We need the piece that joins the universal joint at the foot of a robot's leg to the leg's force sensor. Take the joint's upper end face as zero. Below it the joint offers a 12 H7 bore, 12 mm deep, in a hub 22 mm across. A 4 mm cross hole passes through the hub 6 mm below the face, for a 4 x 20 dowel pin that must stay put. At 34.5 mm above the face, the sensor's lock nut bears on your part, and its M12 stud reaches 13 mm further down. The fitter has to hold your part with a spanner while he tightens that nut. The leg pulls with up to 1,200 N and pushes with 390 N, slowly. The room is dry, but saline may drip. Six are needed for the year's one machine.

Saline and a deep thread point to free-cutting stainless steel, 303. I turn it from 22 mm square bar: the bar's own faces take the spanner, so no flats need milling, and the width matches the joint's hub.

The stub is 11.96 mm across, an easy slide in the bore, and 11.5 mm long, so the shoulder seats before the stub touches the bore's floor. The pin hole is reamed to 3.98 mm, and the pin grips here. This is the weakest section: about 65 mm² remains beside the hole, so 1,200 N gives 18 MPa. The pin sees 1,200 / (2 x 12.6) = 48 MPa in shear.

The M12 thread is 15 mm deep for a 13 mm stud, which leaves room to set the leg's length before the nut is locked. The square's corners are chamfered at both ends.

The part in FreeCAD (millimetres):

```python
"""Joint adapter."""

import math
import FreeCAD as App
import Part
from FreeCAD import Vector

LEG_LENGTH = 645.5
M12 = (12, 1.75)
TAP_DRILL = {M12: 10.2}
EDGE = 0.5  # lead-in and edge break
PIN_GRIP = 0.02  # a pin's hole is reamed this much under, which leaves an m6 pin 0.01 to 0.03 tight
SLIP = 0.04  # play of a pilot, taken off the shaft
YOKE_LENGTH = 25
Z_LOAD_CELL = 59.5
YOKE_BORE = 12
STUB_LENGTH, CROSS_PIN_D, CROSS_PIN_AT = 11.5, 4, 6
ADAPTER_SIDE = 22
CELL_THREAD = 15  # depth of the M12 holes for the force sensor's studs
ADAPTER_LENGTH = Z_LOAD_CELL - YOKE_LENGTH


def turned(outline):
    """A turned shape from its (radius, z) outline, closed along the axis."""
    ends = [(0, z) for r, z in (outline[-1], outline[0]) if r]
    points = [Vector(r, 0, z) for r, z in [*outline, *ends]]
    section = Part.Face(Part.makePolygon(points + points[:1]))
    return section.revolve(Vector(0, 0, 0), Vector(0, 0, 1), 360)


def drill_point(d):
    return d / 2 / math.tan(math.radians(59))


def tap_drill_depth(thread, depth):
    return round(depth + 2 * thread[1] + 0.5, 1)


def tapped(thread, depth):
    """A blind tapped hole that goes down from z = 0."""
    core, bottom = TAP_DRILL[thread], tap_drill_depth(thread, depth)
    return turned([(thread[0] / 2, 0), (thread[0] / 2, -depth), (core / 2, -depth), (core / 2, -bottom), (0, -bottom - drill_point(core))])


def spigot(d, root, tip, lead=EDGE):
    """Outline of a plain spigot from its shoulder to its chamfered tip."""
    return [(d / 2, root), (d / 2, tip - math.copysign(lead, tip - root)), (d / 2 - lead, tip)]


def collar(d, z0, z1, edge=EDGE):
    """Outline of a round between two faces, both edges broken."""
    return [(d / 2 - edge, z0), (d / 2, z0 + edge), (d / 2, z1 - edge), (d / 2 - edge, z1)]


ADAPTER_OUTLINE = [*spigot(YOKE_BORE - SLIP, 0, -STUB_LENGTH)[::-1], *collar(ADAPTER_SIDE * 1.45, 0, ADAPTER_LENGTH, 1.5)]

adapter = turned(ADAPTER_OUTLINE)
adapter = adapter.common(Part.makeBox(ADAPTER_SIDE, ADAPTER_SIDE, LEG_LENGTH, Vector(-ADAPTER_SIDE / 2, -ADAPTER_SIDE / 2, -LEG_LENGTH / 2)))
adapter = adapter.cut(tapped(M12, CELL_THREAD).translated(Vector(0, 0, ADAPTER_LENGTH)))
adapter = adapter.cut(Part.makeCylinder((CROSS_PIN_D - PIN_GRIP) / 2, ADAPTER_SIDE, Vector(0, -ADAPTER_SIDE / 2, -CROSS_PIN_AT), Vector(0, 1, 0)))

result = adapter.removeSplitter()
Part.show(result)
```
